- Shares the positive supply of a 67 V drone between four batteries and sixteen motor controllers: 1,000 A in hover, 2,000 A for short bursts.
- Datum: centre of the part, seen from above; y along the box that holds it, 184 x 320 mm inside.
- Supports: four insulators with M4 studs at x = ±12, y = ±85.
- Sixteen fuses lie across, eight a side, at y = ±20, ±46, ±72 and ±98. Their holes are 30 mm apart, and the far ends sit at x = ±43. Tabs are 12 mm wide.
- Battery lugs: two at each end, 18 mm wide, M6. Two small M6 lugs feed the avionics.
- All screws go in from above; nothing can be reached from below.
- Vibration, some damp. 50 a year.

The batteries come in at both ends, so no section carries more than half the current. The narrowest loaded one crosses two M6 holes at y = ±98: (40 - 12) x 6 = 168 mm². That is 3 A/mm² in hover and 6 in a burst.

The bar is copper, 40 x 246 x 6 mm. The fuses' inner holes fall at x = ±13, so a 12 mm seat round each screw ends at 19 mm, just inside the edge. The battery lugs sit at x = ±11, y = ±114, which leaves 4 mm between their palms.

No nut can be held underneath, so the bar itself is tapped: 22 M6 threads, 6 mm deep. Four 4.5 mm holes drop over the insulators' studs. The avionics lugs take the free centreline at y = ±33.

It is laser-cut, tapped, tumbled and tinned, so that the contact faces don't tarnish in damp air.

CAD program (CadQuery, mm):

```python
"""Busbar."""

import cadquery as cq

CLEAR = {3: 3.4, 4: 4.5, 5: 5.5, 6: 6.6, 8: 9}
BAR_T = 6
BUSBAR = (40, 246)  # plus
RETURN_BAR = (160, 280, 20)  # minus: a frame, and the width of its sides
INSULATOR_AT = (12, 85)
FEED_Y = (20, 46, 72, 98)
FUSE_X = 13
LUG_X = 11
LUG_Y = 114
TAP_Y = (33, 59)  # the avionics' lugs on the plus and on the minus bar


def corners(x, y):
    return [(x, y), (-x, y), (-x, -y), (x, -y)]


RETURN_X = (RETURN_BAR[0] - RETURN_BAR[2]) / 2
PACK_LUGS = [[(s * x, -e * LUG_Y) for e in (1, -1) for s in (-e, e)] for x in (LUG_X, RETURN_X)]  # plus, minus
TAPS = [[(x, e * y) for e in (1, -1)] for x, y in zip((0, -RETURN_X), TAP_Y)]  # plus, minus

BUSBAR_TAPPED = [p for y in FEED_Y for p in corners(FUSE_X, y)] + PACK_LUGS[0] + TAPS[0]

bar = (
    cq.Workplane("XY")
    .rect(*BUSBAR)
    .extrude(BAR_T)
    .edges("|Z")
    .fillet(3)
    .faces(">Z")
    .workplane(origin=(0, 0, 0))
    .pushPoints(BUSBAR_TAPPED)
    .hole(6)
    .faces(">Z")
    .workplane(origin=(0, 0, 0))
    .pushPoints(corners(*INSULATOR_AT))
    .hole(CLEAR[4])
)

result = bar
```
